This sleeve stands round the wafer pedestal of a plasma etch chamber and takes the plasma's attack in its place. Heights are from the pedestal's shoulder.

- Pedestal: ceramic, 193.3 mm across at 20 °C.
- Shoulder: flat at height 0, out to 200 mm diameter; it carries the sleeve.
- Edge ring: flat underside at 77 mm; keep 0.5 to 1.5 mm clear of it.
- Gap to the pedestal: at most 1.2 mm with the sleeve pushed aside, except in the last 5 mm at each end.
- Fitted by gloved hands, either end up, from 1 mm off centre. A 20 N squeeze across a diameter must not jam it.
- Mass: 0.45 kg at most.
- Surroundings: vacuum, CF4 and oxygen plasma, chlorine, 20 to 80 °C. Plasma-facing surfaces insulate to 1 kV.
- Needed: 300 a year, from a metal turning shop.

Light weight, insulation and resistance to chlorine together point to hard anodised aluminium. The sleeve is turned from seamless 6061-T6 tube, because a weld would show through the film.

The bore is 194 mm, or 193.95 mm under a 50 µm film, which leaves 0.33 mm a side on the pedestal. At 76 mm high, the sleeve clears the edge ring by 0.95 mm once coated.

The 3 mm wall closes by about 0.24 mm under a 20 N squeeze spread over its height, against 0.65 mm of play. It also leaves a 0.44 mm flat land on each end between the rounded edges.

A 15° cone, 2 mm long, leads each of the identical ends onto the pedestal. The cone's edges have 1.6 mm radii so that the film does not crack where it may rub. The outer edges have only 0.8 mm, since 1.6 mm would use up the land. The film is weakest there, so its insulation needs testing.

The part in FreeCAD (millimetres):

```python
"""Cover ring pipe. Seamless sleeve, alike at both ends; it stands on the pedestal's shoulder by its own weight."""

from math import radians, sin, tan
import FreeCAD as App
import Part
from FreeCAD import Vector

OUTSIDE_D = 200
HEIGHT = 76
WALL = 3  # plain bore that centres on the pedestal
EDGE_R = 0.8  # the two outer edges
LEAD_ANGLE, LEAD_LENGTH = 15, 2  # entry cone at each end of the bore, which leads it onto the pedestal
BORE_EDGE_R = 1.6  # both edges of each cone: the MIL-A-8625 radius for a 50 um hard anodic film
BORE_D = OUTSIDE_D - 2 * WALL
MOUTH_D = BORE_D + 2 * LEAD_LENGTH * tan(radians(LEAD_ANGLE))

# corners of the wall section, each with its radius
corners = [
    (Vector(MOUTH_D / 2, 0, 0), BORE_EDGE_R),
    (Vector(OUTSIDE_D / 2, 0, 0), EDGE_R),
    (Vector(OUTSIDE_D / 2, 0, HEIGHT), EDGE_R),
    (Vector(MOUTH_D / 2, 0, HEIGHT), BORE_EDGE_R),
    (Vector(BORE_D / 2, 0, HEIGHT - LEAD_LENGTH), BORE_EDGE_R),
    (Vector(BORE_D / 2, 0, LEAD_LENGTH), BORE_EDGE_R),
]

arcs = []
for i, (p, r) in enumerate(corners):
    a = (corners[i - 1][0] - p).normalize()
    b = (corners[(i + 1) % len(corners)][0] - p).normalize()
    half = a.getAngle(b) / 2
    setback = r / tan(half)
    middle = p + (a + b).normalize() * (r / sin(half) - r)
    arcs.append((p + a * setback, middle, p + b * setback))

edges = []
for i, (start, middle, end) in enumerate(arcs):
    edges.append(Part.Arc(start, middle, end).toShape())
    edges.append(Part.LineSegment(end, arcs[(i + 1) % len(arcs)][0]).toShape())

wall = Part.Face(Part.Wire(edges))
pipe = wall.revolve(Vector(0, 0, 0), Vector(0, 0, 1), 360)

result = pipe
Part.show(result)
```
